Each pole of a pump's radial magnetic bearing needs a coil that drives 0.69 T across a 0.4 mm air gap at 2 A; the steady current is about 0.65 A. The pole is straight, 7 mm wide and 18 mm long along the shaft, with up to 0.2 mm of epoxy insulation on its sides. Measured from the shaft's axis, it runs from 17.4 mm out to a back ring at 30.5 mm, and eight such poles stand 45° apart, each with its own coil put on from the bore. Along the shaft there is 30 mm of room, centred on the pole. The coils are later cast in resin and stand in nitrogen near 1 mbar; sixteen per pump makes 8,000 a year.

The field sets the turns: 0.69 T × 0.4 mm ÷ (4π × 10⁻⁷ × 2 A) = 110. They are wound from 0.5 mm copper wire on aramid paper and impregnated, so the coil is a solid ring before it goes on its pole.

- Opening: 7.4 × 18.4 mm, which leaves 0.2 mm a side for the pole's insulation.
- Section: 3.8 mm thick and 9 mm long radially. The copper, 110 × 0.196 mm² = 21.6 mm², fills 63% of it, which leaves room for paper, enamel and resin.
- Outside: 15 × 26 mm, inside the 30 mm of axial room.
- Position: from 20 to 29 mm radius. At the inner end neighbouring coils are 1.4 mm apart; started at 18 mm they would touch. The outer corners stay 0.5 mm from the back ring.
- Heating: 0.65 A is 3.3 A/mm² steadily, and 2 A is 10 A/mm² in peaks.

CAD program (OpenSCAD, mm):

```openscad
// Magnet coil. z = 0 is its inner end, 20 mm from the shaft's axis; z points outward, y along the shaft.

$fn = 96;

COIL_R0 = 20;
COIL_R1 = 29;
POLE_LINER = 0.2;
length = 18;
pole_w = 7;
coil_build = 4;
hollow = true;
eps = 0.01;

module rounded_rectangle(width, height, radius) {
    offset(r = radius)
        square([width - 2 * radius, height - 2 * radius], center = true);
}

// drawn as one with the 0.25 aramid paper that it is wound on
module coil() {
    difference() {
        linear_extrude(height = COIL_R1 - COIL_R0)
            rounded_rectangle(pole_w + 2 * coil_build, length + 2 * coil_build, coil_build);
        if (hollow)
            translate([0, 0, -eps])
                linear_extrude(height = COIL_R1 - COIL_R0 + 2 * eps)
                    rounded_rectangle(pole_w + 2 * POLE_LINER, length + 2 * POLE_LINER, 0.3);
    }
}

coil();
```
